- Collects the torque of a gearbox's first three planets and hands it to the next stage's sun gear.
- Torque 7.9 Nm at peak, in both directions; speed up to 3,270 rpm; greased.
- Datum: the face toward the planets. Their 4 mm pins stand 9.75 mm from the axis, 120 degrees apart. Each planet's middle is 4.7 mm from the datum.
- The sun has 19 teeth, module 0.5, 20 degrees, shift +0.3. Where it enters this part its tips are ground to 10.24 mm.
- The part turns inside a toothed ring of 31.5 mm bore. The next stage begins 6.3 mm in front of the datum.
- It must be free to centre itself, so that the three planets share the load.
- Yearly need: 1,500.

Since the part must find its own centre, it gets no bearing seat. It is a plain disc, 30.6 mm across, with 0.45 mm of room all round in the ring, and 6 mm thick.

It is turned from 42CrMo4 bar, which holds pressed pins without hardening. Each pin carries 7.9 / (3 × 0.00975) = 270 N on a 4.7 mm lever, so its hole has to resist tilting. The three holes are reamed in one set-up to 3.98 mm, a 0.02 mm press.

The centre is broached to the sun's own tooth form, so the sun needs no separate spline. Its tips press into 10.2 mm and centre it, while the flanks carry the torque at under 40 MPa. Between the spline and each pin hole 2.7 mm of metal is left. A 0.5 mm chamfer finishes the front of the bore.

CAD program (CadQuery, mm):

```python
"""First carrier."""

import math
import cadquery as cq

EDGE = 0.3
LEAD_IN = 0.5
MODULE = 0.5
PRESSURE_ANGLE = 20
PLANETS = 3
# sun and planet of each stage: teeth, shift, backlash
FIRST = (13, 0.3, 0.04), (26, -0.3, 0.04)
SECOND = (19, 0.3, 0.04), (23, -0.3, 0.04)
CARRIER_D = 30.6
STUB_D = 10.2
STUB_BORE = 9.3
STUB_FLANK_PLAY = 0.04
PIN_D = 4
PIN_PRESS = 0.02
SHIM_THICK = 0.5
SHIM_PLAY = 0.1
FIRST_AT = 210.3
FIRST_WIDTH = 8
FIRST_CARRIER_AT = FIRST_AT + FIRST_WIDTH + SHIM_THICK + 2 * SHIM_PLAY
FIRST_CARRIER_END = 225
LENGTH = FIRST_CARRIER_END - FIRST_CARRIER_AT


def polar(r, angle):
    return r * math.cos(math.radians(angle)), r * math.sin(math.radians(angle))


def flank(gear, low, high, count):
    """(r, angle from the tooth's middle) up one involute flank, from radius low to radius high."""
    teeth, shift, backlash = gear
    alpha, pitch_r = math.radians(PRESSURE_ANGLE), MODULE * teeth / 2
    base = pitch_r * math.cos(alpha)
    half = (MODULE * (math.pi / 2 + 2 * shift * math.tan(alpha)) - backlash) / 2 / pitch_r + math.tan(alpha) - alpha
    radii = [low + (high - low) * k / (count - 1) for k in range(count)]
    return [(r, math.degrees(half - math.tan(math.acos(base / r)) + math.acos(base / r))) for r in radii]


def teeth_outline(gear, root, tip, turn=0):
    """A toothed outline between two diameters, with a gap on +x."""
    teeth = gear[0]
    side, pitch = flank(gear, root / 2, tip / 2, 3), 360 / teeth
    outline = cq.Workplane("XY").moveTo(*polar(root / 2, turn + pitch / 2 - side[0][1]))
    for k in range(teeth):
        middle = turn + (k + 0.5) * pitch
        rising = [polar(r, middle - angle) for r, angle in side]
        falling = [polar(r, middle + angle) for r, angle in reversed(side)]
        outline = (
            outline.threePointArc(rising[1], rising[2])
            .threePointArc(polar(tip / 2, middle), falling[0])
            .threePointArc(falling[1], falling[2])
            .threePointArc(polar(root / 2, middle + pitch / 2), polar(root / 2, middle + pitch - side[0][1]))
        )
    return outline.close()


SUN_TEETH, SUN_SHIFT, SUN_BACKLASH = SECOND[0]
SUN_TURN = 180 / SUN_TEETH  # the second planets' teeth are odd in number, so their sun has a tooth on +x
STUB_BROACH = ((SUN_TEETH, SUN_SHIFT, SUN_BACKLASH - STUB_FLANK_PLAY), STUB_BORE - 0.2, STUB_D, SUN_TURN)


def pins_of(stage):
    sun, planet = stage
    return [polar(MODULE * (sun[0] + planet[0]) / 2, angle) for angle in PLANET_ANGLES]


PLANET_ANGLES = [k * 360 / PLANETS for k in range(PLANETS)]
FIRST_PINS = pins_of(FIRST)

broach = teeth_outline(*STUB_BROACH).extrude(LENGTH)
pins = cq.Workplane("XY").pushPoints(FIRST_PINS).circle((PIN_D - PIN_PRESS) / 2).extrude(LENGTH)

carrier = (
    cq.Workplane("XZ")
    .moveTo(STUB_BORE / 2, 0)
    .lineTo(CARRIER_D / 2 - EDGE, 0)
    .lineTo(CARRIER_D / 2, EDGE)
    .lineTo(CARRIER_D / 2, LENGTH - EDGE)
    .lineTo(CARRIER_D / 2 - EDGE, LENGTH)
    .lineTo(STUB_BORE / 2 + LEAD_IN, LENGTH)
    .lineTo(STUB_BORE / 2, LENGTH - LEAD_IN)
    .close()
    .revolve(360, (0, 0), (0, 1))
    .cut(broach)
    .cut(pins)
)

result = carrier
```
